Design the first reduction gear for a small motor gearbox. One robot has five such gearboxes, so we need 1.5 million a year.

Heights run from the inner face of the wall that carries the motor. The motor's pinion has 12 teeth of module 0.6 with a profile shift of +0.3, and lies between 0.5 and 4 mm. The wheel to be driven has 48 teeth of module 0.6, shifted by -0.3, between 4.2 and 7.2 mm. Both stand 18 mm from this gear's axis.

The gear turns on a fixed 2 mm steel pin. Two bosses of 4.4 mm diameter stand round the pin and set the gear's height: one ends at 1.65 mm, the other at 7.95 mm. The case leaves a radius of 15.5 mm.

This stage must reduce 4:1. It runs at up to 2,250 rpm, and the peak torque on it is 0.054 N m. The box is closed and greased once.

Two gears in one piece answer this: a 48-tooth wheel for the motor's pinion and a 12-tooth pinion for the next wheel. Acetal runs quietly on a steel pin with little grease, and injection moulding makes both sets of teeth in one shot.

Twelve teeth would be undercut at standard proportions. A shift of +0.3 just avoids that, and -0.3 on the wheel keeps the centres at 18 mm. The small teeth carry 0.054 N m / 3.6 mm = 15 N over 3 mm of contact, or roughly 24 MPa at the root. That figure leaves out the notch. In sharp corners between flanks and roots, acetal would crack under repeated load, so both sets of teeth have root fillets of 0.15 mm. These ease the notch but don't end it, and they stay within the 0.15 mm between each root and the tips of its mate.

The wheel is 3 mm wide, and the pinion runs from 3.6 to 7.8 mm, past both faces of its mate. The hub is sunk 1.2 mm so that the lower boss reaches inside it. With the upper boss that leaves 0.3 mm of end play. The bore is 2.15 mm. A ring 1 mm deep is taken out of the wheel's face to thin the web. The mould parts on the step between the two gears.

The model, in CadQuery:

```python
"""First cluster gear."""

import math
import cadquery as cq


def polar(radius, angle, about=(0, 0)):
    return about[0] + radius * math.cos(math.radians(angle)), about[1] + radius * math.sin(math.radians(angle))


FINE = 0.6
SHIFT = 0.3
BACKLASH = 0.12
ROOT_FILLET = 0.15  # no more than the clearance over the mate's tips
PINION = 12
WHEEL_TEETH = 48
LAYER = 3.6
PIN_BORE = 2.15
PIN_BOSS = 4.4
HUB_SUNK = 1.2


def plane_at(z):
    return cq.Workplane("XY", origin=(0, 0, z))


def teeth(outline, module, count, shift=0):
    """An involute spur gear's outline, with a tooth on +x and fillets at the roots."""
    pitch, pressure = module * count / 2, math.radians(20)
    base, tip, root = pitch * math.cos(pressure), pitch + module * (1 + shift), pitch - module * (1.25 - shift)
    involute = lambda a: math.tan(a) - a
    half = (math.pi * module / 2 + 2 * shift * module * math.tan(pressure) - BACKLASH / 2) / (2 * pitch) + involute(pressure)
    angle = lambda r: math.degrees(half - involute(math.acos(min(1, base / r))))
    centre = root + ROOT_FILLET  # the fillets' centres lie at this radius, and their upper ends at low
    turn, low = math.degrees(math.asin(ROOT_FILLET / centre)), math.sqrt(centre ** 2 - ROOT_FILLET ** 2)
    foot = max(base, low)
    middle = (foot + tip) / 2

    def fillet_middle(flank, way):
        return polar(ROOT_FILLET, flank + way * (turn / 2 - 135), polar(centre, flank + way * turn))

    outline = outline.moveTo(*polar(root, angle(foot) + turn - 360 / count))
    for k in range(count):
        a = 360 * k / count
        rise, fall = a - angle(foot), a + angle(foot)
        outline = outline.lineTo(*polar(root, rise - turn))
        outline = outline.threePointArc(fillet_middle(rise, -1), polar(low, rise))
        if low < foot:
            outline = outline.lineTo(*polar(foot, rise))
        outline = (
            outline.threePointArc(polar(middle, a - angle(middle)), polar(tip, a - angle(tip)))
            .lineTo(*polar(tip, a + angle(tip)))
            .threePointArc(polar(middle, a + angle(middle)), polar(foot, fall))
        )
        if low < foot:
            outline = outline.lineTo(*polar(low, fall))
        outline = outline.threePointArc(fillet_middle(fall, 1), polar(root, fall + turn))
    return outline.close()


top = 7.8

wheel = teeth(plane_at(0.6), FINE, WHEEL_TEETH, -SHIFT).extrude(LAYER - 0.6)
small = teeth(plane_at(LAYER), FINE, PINION, SHIFT).extrude(top - LAYER)

result = (
    wheel.cut(plane_at(0.6).circle(23 / 2).circle(11 / 2).extrude(1.0))
    .union(small)
    .cut(plane_at(0.6).circle((PIN_BOSS + 0.6) / 2).extrude(HUB_SUNK))
    .cut(plane_at(0).circle(PIN_BORE / 2).extrude(top))
)
```
